Background: a robot vacuum's dust bin is pulled up out of its well by its cover, then opened over a waste bin. Zero is the middle of the bin, at the top of its rim.

- The bin's opening is 137.7 x 88.7 mm and its outside 140 x 91 mm, with 12 mm corners.
- A flange on the bin, 1.2 mm thick, has its underside 7 mm down and reaches 2 mm out all round.
- The well around the bin is 150 x 96 mm.
- The robot's lid leaves 1.7 mm above the rim.
- Inside, a filter frame fills the rear from 20.7 mm behind the middle, up to 8.9 mm below the rim. Two grips on it, 32 mm behind, reach 0.4 mm below the rim.
- Pulling the bin free may take 20 N. The cover must not come off then, yet must open by hand.
- It is handled every few days. 200,000 are needed a year.

All of the 20 N pull passes through this cover, from the fingers to the bin. I mould it in PP, which bears repeated bending at the hooks.

The plate is 148 x 93 x 1.2 mm. A rim 3.5 mm deep plugs the opening with under 0.2 mm of gap. Two finger pockets, 30 x 15 mm and 9 mm deep, leave a web between them to pinch. Each sits in a rib 9 mm deep that runs across the bin and carries the pull toward the hooks; the plate alone would bow and draw the plug out.

One hook on each side takes 10 N. Its 1 mm barb lies 0.25 mm under the flange and overlaps it by 0.9 mm. Bending that far strains the hook by about 1.5 x 1.7 x 0.9/7.25² = 4%. The hook is 24 mm wide and its barb 12 mm, so it still roots in the plate beside the window that the mould needs above the barb.

CAD program (FreeCAD, mm):

```python
"""Bin cover. Heights are from the floor and y from the robot's middle, with the rear toward +y: the brief's zero, the middle of the bin at the top of its rim, lies at (0, 14.5, 64)."""

import math

import FreeCAD as App
import Part
from FreeCAD import Vector

DRAFT, RIB_DRAFT, SHUT_DRAFT = 1, 0.6, 4
BIN_W = 140
BIN_FRONT = -31
BIN_REAR = 60
BIN_CORNER = 12
BIN_WALL = 1.2
BIN_FLANGE_Z = 57
BIN_TOP = 64
BIN_FLANGE = 2
BIN_L, BIN_Y = BIN_REAR - BIN_FRONT, (BIN_REAR + BIN_FRONT) / 2
BIN_BARB_Z = BIN_FLANGE_Z - 0.25
BIN_HOOK_W, BIN_BARB_W, BIN_BARB, BIN_PLUG = 24, 12, 1, 3.5
FINGER_POCKET, FINGER_PITCH = (30, 15, 9), 23


def grown(size, more):
    """Width, length and corner radius of an outline that lies so much further out."""
    return size[0] + 2 * more, size[1] + 2 * more, size[2] + more


def rounded(w, length, r, z):
    """A rectangle about the z axis at height z, with its corners rounded if r is not 0."""
    x, y = w / 2, length / 2
    if not r:
        return Part.makePolygon([Vector(x, -y, z), Vector(x, y, z), Vector(-x, y, z), Vector(-x, -y, z), Vector(x, -y, z)])
    a, b = x - r, y - r
    up = Vector(0, 0, 1)
    return Part.Wire([
        Part.makeLine(Vector(x, -b, z), Vector(x, b, z)),
        Part.makeCircle(r, Vector(a, b, z), up, 0, 90),
        Part.makeLine(Vector(a, y, z), Vector(-a, y, z)),
        Part.makeCircle(r, Vector(-a, b, z), up, 90, 180),
        Part.makeLine(Vector(-x, b, z), Vector(-x, -b, z)),
        Part.makeCircle(r, Vector(-a, -b, z), up, 180, 270),
        Part.makeLine(Vector(-a, -y, z), Vector(a, -y, z)),
        Part.makeCircle(r, Vector(a, -b, z), up, 270, 360),
    ])


def pad(w, length, r, root, tip, draft=DRAFT):
    """A rib, block or pocket from height root to height tip, w by length at its root."""
    outline = rounded(w, length, r, root)
    if not draft:
        return Part.Face(outline).extrude(Vector(0, 0, tip - root))
    inset = abs(tip - root) * math.tan(math.radians(draft))
    end = rounded(w - 2 * inset, length - 2 * inset, r - inset if r else 0, tip)
    return Part.makeLoft([outline, end], True, True)


def prism_x(points, length):
    """A section of (y, z) points, extruded along x to both sides."""
    section = [Vector(-length / 2, y, z) for y, z in points]
    return Part.Face(Part.makePolygon(section + section[:1])).extrude(Vector(length, 0, 0))


def bin_hook_window():
    """The window over a hook's barb, about the hook's inner face."""
    window = prism_x([(0, BIN_BARB_Z), (0.45, BIN_TOP + BIN_WALL), (-BIN_BARB - 0.9, BIN_TOP + BIN_WALL), (-BIN_BARB - 0.4, BIN_BARB_Z)], 2 * BIN_BARB_W)
    return window.common(pad(BIN_BARB_W + 1.5, BIN_BARB_W, 0, BIN_TOP + BIN_WALL, BIN_FLANGE_Z - 1, SHUT_DRAFT))


BIN_HOOKS = [
    App.Placement(Vector(side * (BIN_W / 2 + BIN_FLANGE + 0.1), BIN_Y, 0), App.Rotation(Vector(0, 0, 1), -90 * side))
    for side in (1, -1)
]

top, deep, plug = BIN_TOP + BIN_WALL, BIN_TOP + BIN_WALL - FINGER_POCKET[2], (BIN_W, BIN_L, BIN_CORNER)
cover = pad(*grown(plug, -BIN_WALL - 0.1), BIN_TOP, BIN_TOP - BIN_PLUG)
cover = cover.cut(pad(*grown(plug, -2 * BIN_WALL), BIN_TOP - BIN_PLUG, BIN_TOP))
cover = cover.fuse(pad(BIN_W + 8, BIN_L + 2, BIN_CORNER + 1, BIN_TOP, top, draft=0))

# finger pockets to lift the bin by, each in a deep rib that carries the pull to the hooks
rib = pad(BIN_W - 3 * BIN_WALL, BIN_WALL, 0, BIN_TOP, deep - BIN_WALL, draft=RIB_DRAFT)
block = pad(FINGER_POCKET[0] + 2 * BIN_WALL, FINGER_POCKET[1] + 2 * BIN_WALL, 5 + BIN_WALL, BIN_TOP, deep - BIN_WALL, draft=3)
pocket = pad(*FINGER_POCKET[:2], 5, top, deep, 3)
for y in (-FINGER_PITCH / 2, FINGER_PITCH / 2):
    at = Vector(0, y, 0)
    cover = cover.fuse(rib.translated(at)).fuse(block.translated(at)).cut(pocket.translated(at))
cover = cover.removeSplitter().translated(Vector(0, BIN_Y, 0))

# each hook is twice as wide as its barb, and roots in the cover on both sides of the window
tip = BIN_BARB_Z - 3.4
hook = pad(BIN_HOOK_W, 1.7, 0, BIN_TOP, tip, draft=1.5).translated(Vector(0, 0.85, 0))
barb = prism_x([(0.2, BIN_TOP), (1, BIN_TOP), (1, tip), (0.3, tip), (-BIN_BARB, BIN_BARB_Z - 0.6), (-BIN_BARB, BIN_BARB_Z), (0, BIN_BARB_Z)], BIN_BARB_W)
hook = hook.fuse(barb)
window = bin_hook_window()
for place in BIN_HOOKS:
    cover = cover.fuse(hook.transformed(place.toMatrix()))
    cover = cover.cut(window.transformed(place.toMatrix()))

result = cover.removeSplitter()
Part.show(result)
```
